Design the end piece of a robot forearm, into which the wrist's reducer is fitted from below.

All heights are from its lower face. The forearm is a 100 mm square tube of 5 mm wall, centred at 71 mm, and is welded to the side. The reducer's body is 99.96 mm across for the first 14 mm, then 99.4 mm up to its top at 139 mm, where an 80 mm square motor is screwed on. Its flange, 124 mm across and 8 mm thick, bears against the lower face, with eight M5 x 20 screws on a 112 mm circle, the first at 22.5° from the forearm's direction.

The load hangs from those screws: up to 2,700 N in a hard stop, with up to 160 N m about the axis and 760 N sideways, 450 mm below the face. Dusty hall; 60 pieces a year.

A thick ring suits a load that hangs from its lower face. It is turned from S235 hollow bar, 144 mm across and 129 mm high. That covers the tube, which reaches from 21 to 121 mm, and stays 10 mm below the motor.

Only the lowest 20 mm of the bore fits the reducer, at 100 mm. Above that it opens to 101 mm, so there is no long fit to hold true. The seat keeps stock in turning and is faced and bored after welding, which would otherwise pull it out of round.

The wall at the seat is 22 mm. The eight M5 threads lie in it with 3.5 mm of metal toward the bore. They are 14 mm deep; the screws use 20 - 8 = 12 mm. Weight and sideways force put 2,700 / 8 + 4 x 342 / (8 x 0.112) = 1,900 N on the most loaded screw. The torque asks 160 / 0.056 = 2.9 kN of friction from all eight together.

The outer edges are rounded by 4 mm.

The part in build123d (millimetres):

```python
"""Wrist boss."""

import math
from build123d import *

def polar(radius, angle):
    return radius * math.cos(math.radians(angle)), radius * math.sin(math.radians(angle))


def bolt_circle(diameter, count, start=0.0):
    return [polar(diameter / 2, start + k * 360 / count) for k in range(count)]


PITCH = {4: 0.7, 5: 0.8, 6: 1.0, 8: 1.25, 10: 1.5, 12: 1.75, 16: 2.0}
TAP_DRILL = {4: 3.3, 5: 4.2, 6: 5.0, 8: 6.8, 10: 8.5, 12: 10.2, 16: 14.0}
LEAD_IN = 0.5
THREAD_DEPTH = {5: 14, 6: 15, 8: 18}
UP = 1
CENTRE = [(0, 0)]
BOSS_D = 144
BOSS_H = 129
EDGE_R = 4  # of the outer edges
BOSS_SEAT, BOSS_RELIEF = 20, 101
WRIST_BODY_D = 100
WRIST_SCREWS = bolt_circle(112, 8, 22.5)


def barrel(d, z0, z1, edge=LEAD_IN):
    """A round length with both edges broken; a negative edge opens a bore's mouths."""
    return [(d / 2 - edge, z0), (d / 2, z0 + abs(edge)), (d / 2, z1 - abs(edge)), (d / 2 - edge, z1)]


BOSS_OUTSIDE = [(BOSS_D / 2, 0), (BOSS_D / 2, BOSS_H)]
BOSS_INSIDE = [*barrel(WRIST_BODY_D, 0, BOSS_SEAT, -1)[:2], (WRIST_BODY_D / 2, BOSS_SEAT), (BOSS_RELIEF / 2, BOSS_SEAT + 1), *barrel(BOSS_RELIEF, 0, BOSS_H, -1)[2:]]


def boss(d, z0, z1, at=CENTRE, on=Plane.XY, mode=Mode.ADD):
    with Locations(*[on.location * Pos(x, y, (z0 + z1) / 2) for x, y in at]):
        Cylinder(d / 2, abs(z1 - z0), mode=mode)


def holes(d, z0, z1, at=CENTRE, on=Plane.XY):
    boss(d, z0, z1, at, on, Mode.SUBTRACT)


def tapped(size, mouth, way, at=CENTRE, on=Plane.XY):
    """Blind threads, drilled three pitches deeper."""
    end = mouth + way * THREAD_DEPTH[size]
    holes(size, mouth, end, at, on)
    holes(TAP_DRILL[size], end, end + way * 3 * PITCH[size], at, on)


def turned(outside, inside=None):
    inside = inside or [(0, outside[0][1]), (0, outside[-1][1])]
    with BuildSketch(Plane.XZ) as half:
        Polygon(*outside, *inside[::-1], align=None)
    revolve(half.sketch, Axis.Z)


with BuildPart() as p:
    turned(BOSS_OUTSIDE, BOSS_INSIDE)
    fillet(p.edges().filter_by(GeomType.CIRCLE).group_by(SortBy.RADIUS)[-1], EDGE_R)
    tapped(5, 0, UP, WRIST_SCREWS)

result = p.part
```
